A turbine wheel is shrunk onto its shaft against a shoulder, and this nut has to keep it there. Take the hub's clamping face as the datum.

The shaft carries an M115 × 2 thread from 3 to 28 mm above that face, with a 1.5 mm chamfer at each end. The face is the floor of a recess 214 mm across and 12 mm deep. Four M16 puller holes open into it on a 154 mm circle, and the nut must cover them.

In service the jet pushes the hub toward its shoulder with 4.5 kN, away from the nut. The rotor turns at 1,000 rpm, 1,900 at runaway, in constant spray. The nut must not work loose, yet must come off for service. The hub is keyed to the shaft and may be drilled at assembly. Quantity: 30 a year.

Spray decides the material: 304 stainless, turned from hollow bar. Clamping face and thread are cut in one chucking, so the nut bears squarely on the hub.

The puller holes reach out to 170 mm. The nut is 176 mm across, and its 2 mm chamfer leaves a clamping face of 172 mm, which just covers them.

The flange is 17 mm thick. At that height only six turns would engage, because the shaft's thread starts 3 mm up and is chamfered. A coned nose raises the middle to 23 mm and gives nine.

Friction alone shouldn't hold it. An M8 hole goes through the flange at radius 78 mm for a dog-point screw. The hub is drilled through this hole after tightening, so the pin fits wherever the nut stops, unless that is over a puller hole. Clearing the hole can take 16°, more than a tight nut will turn. So the nut comes off again and 0.1 mm is skimmed from its clamping face, square to the thread; on a 2 mm pitch it then stops 18° further on. Two blind 8 mm holes, 10 mm deep, take a face spanner.

The model, in build123d:

```python
"""Runner nut."""

from build123d import *

THREAD_D = 115
NUT_D, NUT_W, NUT_EDGE = 176, 17, 2
NOSE_FOOT_D, NOSE_D, NUT_H = 140, 128, 23  # nine turns engage, as in a standard shaft nut
THREAD_LEAD_D = 116
NUT_HOLES_R = 78
PIN_HOLE_D = 8
PIN_HOLE_DEPTH = 10
LOCK_D = 8

with BuildPart() as nut:
    with BuildSketch(Plane.XZ) as section:
        Polygon((THREAD_D / 2, 0), (NUT_D / 2, 0), (NUT_D / 2, NUT_W), (NOSE_FOOT_D / 2, NUT_W),
                (NOSE_D / 2, NUT_H), (THREAD_D / 2, NUT_H), align=None)
        chamfer(section.vertices().group_by(Axis.X)[-1], NUT_EDGE)
        chamfer(section.vertices().group_by(Axis.X)[0], (THREAD_LEAD_D - THREAD_D) / 2)
    revolve(axis=Axis.Z)
    with Locations((0, NUT_HOLES_R, NUT_W), (0, -NUT_HOLES_R, NUT_W)):
        Hole(PIN_HOLE_D / 2, PIN_HOLE_DEPTH)
    with Locations((NUT_HOLES_R, 0, NUT_W)):
        Hole(LOCK_D / 2)

result = nut.part
```
